An antenna tilts on two hubs, one on each side of a head; one design must serve both, 10 a year. z = 0 is the head's side face, positive outward.

Each hub runs in two 6805 bearings (25 x 37 x 7) from z = 0 to 14. The block holds them with a circlip from z = -1.5 to 0, its lugs pointing inward. At z = 29.65 an arm 12.7 mm thick fits on: 28 mm bore, six M4 on 38 mm. Just inside z = 23 sits a limit flag, 4.76 mm thick with a 28.2 mm bore and three M3 on the same circle, between the M4.

On one side a reducer cup joins at z = -18: 11 mm bore, six M4 on 17 mm. On the other an antenna cable passes through with its plug, 9.2 mm over the corners. A fitting or cap with a 9.5 mm stem, 12 mm long, closes each outer end. Peak torque 11.8 N m.

Bearing seat, cup pilot and arm seat must run true to each other, so the hub is turned from one bar. Stainless 303 machines well and takes small threads that are opened for service.

A 9.6 mm bore runs right through for the plug. Between it and the M4 threads for the cup 1.7 mm of wall remains, which steel bears; each screw sees 11.8 / (6 × 0.0085) = 231 N.

The journal is 25.01 mm, a light press in the bearings, against a 28 mm shoulder. The hub's own circlip groove starts at z = -3, behind a 3 mm spacer, so its lugs pass those of the block's circlip.

A 48 mm flange, 6.65 mm thick, takes arm and flag from its two faces. The nose centres the arm and runs on to z = 52, with room for an M4 set screw on the stem and flats for a 24 mm spanner.

CAD program (FreeCAD, mm):

```python
"""Hub."""

import math
import FreeCAD as App
import Part
from FreeCAD import Vector

pitch = {4: 0.7}
core = {4: 3.3}
run_out = 2  # pitches of drilled hole below a blind thread
slip = 0.04
bearing_fit = 0.01
b6805 = (25, 37, 7)
size14 = dict(bore=11, cup_pcd=17, cup_screws=6)
head_half_w = 88
bearing_out = 14
bearing_in = bearing_out - 2 * b6805[2]
hub_in, hub_pilot_h, hub_relief_d, hub_journal_z = -18, 1.4, 24.6, -7
hub_spacer = 3  # takes the hub's circlip out of the plane of the block's, so that their lugs pass
hub_bore, hub_screw_z = 9.6, 46  # an SMA plug, 9.2 over its corners, passes
hub_shoulder_d, hub_flange_d, hub_flange_z, hub_nose_d, hub_end, hub_pcd = 28, 48, 23, 28, 52, 38
hub_flats, hub_flats_l = 24, 9
notch_angle = 90
arm_x = 124
arm_t = 12.7
arm_seat = arm_x - arm_t / 2 - head_half_w


def cos(angle):
    return math.cos(math.radians(angle))


def sin(angle):
    return math.sin(math.radians(angle))


def turned(point, angle):
    return (point[0] * cos(angle) - point[1] * sin(angle), point[0] * sin(angle) + point[1] * cos(angle))


def circle_of(pcd, count, start=0):
    return [turned((pcd / 2, 0), start + 360 * k / count) for k in range(count)]


cup14_holes = circle_of(size14["cup_pcd"], size14["cup_screws"], 30)
hub_holes, flag_holes = circle_of(hub_pcd, 6), circle_of(hub_pcd, 6, notch_angle)[2:5]
hub_groove_d, hub_groove_w = 23.9, 1.3  # DIN 471 25 x 1.2
hub_ring_z = bearing_in - hub_spacer
hub_cup_thread = 9
hub_journal_d = b6805[0] + bearing_fit
hub_pilot_d = size14["bore"] - slip
hub_tip = hub_in - hub_pilot_h
nose_d = hub_nose_d - slip

# Half section: diameter and height
section = [
    (hub_bore, hub_tip),
    (hub_pilot_d - 2 * 0.3, hub_tip),
    (hub_pilot_d, hub_tip + 0.3),
    (hub_pilot_d, hub_in),
    (hub_relief_d - 2 * 0.3, hub_in),
    (hub_relief_d, hub_in + 0.3),
    (hub_relief_d, hub_journal_z),
    (hub_journal_d, hub_journal_z),
    (hub_journal_d, hub_ring_z - hub_groove_w),
    (hub_groove_d, hub_ring_z - hub_groove_w),
    (hub_groove_d, hub_ring_z),
    (hub_journal_d, hub_ring_z),
    (hub_journal_d, bearing_out),
    (hub_shoulder_d, bearing_out),
    (hub_shoulder_d, hub_flange_z),
    (hub_flange_d, hub_flange_z),
    (hub_flange_d, arm_seat),
    (nose_d, arm_seat),
    (nose_d, hub_end - 3),
    (nose_d - 2 * 3, hub_end),
    (hub_bore, hub_end),
]
points = [Vector(d / 2, 0, z) for d, z in section]
profile = Part.Face(Part.makePolygon(points + points[:1]))
hub = profile.revolve(Vector(0, 0, 0), Vector(0, 0, 1), 360)

# Cross hole for the screw, from the axis out through the nose
hub = hub.cut(Part.makeCylinder(4 / 2, nose_d / 2 + 1, Vector(0, 0, hub_screw_z), Vector(0, 1, 0)))

# Flats on the nose
for side in (-1, 1):
    corner = Vector(side * (hub_flats / 2 + 2) - 2, -hub_nose_d / 2, hub_end - hub_flats_l)
    hub = hub.cut(Part.makeBox(4, hub_nose_d, hub_flats_l, corner))

# Holes through the flange
for d, places in ((4, hub_holes), (3, flag_holes)):
    for x, y in places:
        hub = hub.cut(Part.makeCylinder(d / 2, arm_seat - hub_flange_z, Vector(x, y, hub_flange_z)))

# Tapped holes for the cup, up from the inner end
for x, y in cup14_holes:
    for d, depth in ((4, hub_cup_thread), (core[4], hub_cup_thread + run_out * pitch[4])):
        hub = hub.cut(Part.makeCylinder(d / 2, depth, Vector(x, y, hub_in)))

result = hub
Part.show(result)
```
